A drone's wings come off for transport. A 12 mm carbon tube, 932 mm long, joins them behind the main joiner. It is pushed through the body at every rigging and needs a guide.

Measured from the centreline, along the span:
- The guide is bonded into four plywood webs: two 3 mm ones at ±174 mm and two 4 mm ones at ±326.5 mm. Their holes will be cut to suit it.
- Nothing may stand out beyond the outer webs' outer faces, at ±328.5 mm, where the wings close up.
- The joiner must slide by hand, without the wing rattling.
- At 3 g up to 50 N of shear comes in at each end.
- There is room for 18 mm outside diameter. Cables will be tied to it.
- Quantity: 100 a year.

The carbon joiner does the bending, so this piece only has to guide it and hand 50 N to the webs at each end. Rolled phenolic laminate tube is light and bonds well to plywood. Its usual stock bores are whole millimetres, and 12 mm would leave the joiner no clearance, so this tube has to be rolled to order on a 12.3 mm mandrel and ground to 14 mm outside: about 66 m a year, plus saw cuts. Sawing it to length is then all the work.

The bore is 12.3 mm. The 0.3 mm of clearance lets the joiner slide through the whole length by hand. A 0.85 mm wall brings the outside to 14 mm, well inside the room available.

It is one continuous tube, 657 mm long, rather than a short bush in each web. The joiner's end can't catch on a web on its way across, the four holes are lined up by the tube itself during bonding, and the cables get something to be tied to. Its ends finish flush with the outer webs.

The model, in FreeCAD:

```python
"""Rear body sleeve."""

import FreeCAD as App
import Part
from FreeCAD import Vector

SEAM_Y = 330
THICK_PLY = 4
JOINER_PLAY = 0.3
REAR_JOINER_D = 12
REAR_SLEEVE_D = 14
FIN_T = 3
BODY_RIB_Y = SEAM_Y - (FIN_T + THICK_PLY) / 2
BODY_SLEEVE_L = 2 * BODY_RIB_Y + THICK_PLY
outside = REAR_SLEEVE_D
bore = REAR_JOINER_D + JOINER_PLAY
length = BODY_SLEEVE_L

base = Vector(0, 0, -length / 2)
part = Part.makeCylinder(outside / 2, length, base)
part = part.cut(Part.makeCylinder(bore / 2, length + 2, base - Vector(0, 0, 1)))

result = part
Part.show(result)
```
